Please design the conductor that joins two neighbouring 18650 cells and passes their current, 18 A at most, to a lead. It sits at both the plus and the minus end of a pack: 40,000 a year.

Datum: the plane of the cell ends, midway between the two axes; x outward, y along the row, z up, in mm. The cells are at y ±10.1. A plus cap is 8 wide. Round it, vents out to 13 diameter must stay open, and an insulating ring beyond them stands at x 0.15. The plastic holder leaves a channel 13 high along the row and a gap 13 wide upwards at y 0. Its lips end at x 1.35 and its top is at z 11. The ceiling is at z 16.5.

The joint to each cell is a laser weld. Above the holder, the strip must offer a landing for a lead with a 2.3 core and a place to hook in a thin sense wire.

Copper carries 18 A in thin sheet, and 0.4 mm is still thin enough for a laser to weld through. A progressive die blanks and bends it.

The body is 28.2 x 8 mm. At 8 wide it covers the cap but leaves about 36 mm² of each vent recess open above and below it. It runs 0.4 mm off the cells, clear of the insulating rings, and a dimple with a 4 mm flat reaches down to each cell for the weld.

A tab 12 mm wide rises through the holder's gap and folds inward over its top, 1.3 mm clear of the plastic. The fold makes a flat landing for the lead, and the lead's core stays below the ceiling. A 1.2 mm hole near its end takes the sense wire. Even across that hole, 18 A over 4.3 mm² is 4.2 A/mm².

The part in OpenSCAD (millimetres):

```openscad
// End strip. Here x = 0 is the body's inner face; the cell ends, the brief's datum, lie at x = -0.4.

$fn = 96;

CELL_PITCH = 20.2;
HOLDER_HALF = 11;
BUS_T = 0.4;
BUS_R = 0.4;
BUS_W = 8;
WELD_D = 4;
END_STRIP = [2, 0, 12];
TAB_Z = HOLDER_HALF + 1.5;
TAB_L = 9.5;
TAB_HOLE = 1.2;
TAB_HOLE_IN = 2;
eps = 0.01;

function arc(c, r, from, to, n = 24) =
    [for (i = [0:n]) let (a = from + (to - from) * i / n) c + r * [cos(a), sin(a)]];

// The section of the strip that is bent into the tab, in x and z.
module bent() {
    c = [-BUS_R, TAB_Z - BUS_T / 2 - BUS_R];
    polygon(concat(
        [[0, 0], [BUS_T, 0]],
        arc(c, BUS_R + BUS_T, 0, 90),
        [[-TAB_L, TAB_Z + BUS_T / 2], [-TAB_L, TAB_Z - BUS_T / 2]],
        arc(c, BUS_R, 90, 0)
    ));
}

// One cone per cell, which widens along +x from the given x.
module weld_cones(cells, x) {
    for (i = [0:cells - 1])
        translate([x, (i - (cells - 1) / 2) * CELL_PITCH, 0])
            rotate([90, 0, 90])
                cylinder(h = BUS_T + eps, r1 = WELD_D / 2, r2 = WELD_D / 2 + BUS_T + eps);
}

// Narrower than the cells' vents, and welded to each in a dimple; the sense wire hooks into the tab's hole.
module bus_strip(cells, tab_y, tab_w) {
    difference() {
        union() {
            rotate([90, 0, 90])
                linear_extrude(BUS_T)
                    offset(r = 2)
                        square([(cells - 1) * CELL_PITCH + BUS_W - 4, BUS_W - 4], center = true);
            translate([0, tab_y, 0])
                rotate([90, 0, 0])
                    linear_extrude(tab_w, center = true)
                        bent();
            weld_cones(cells, -BUS_T);
        }
        translate([TAB_HOLE_IN - TAB_L, tab_y, TAB_Z])
            cylinder(h = BUS_T + 2 * eps, d = TAB_HOLE, center = true);
        weld_cones(cells, 0);
    }
}

bus_strip(END_STRIP[0], END_STRIP[1], END_STRIP[2]);
```
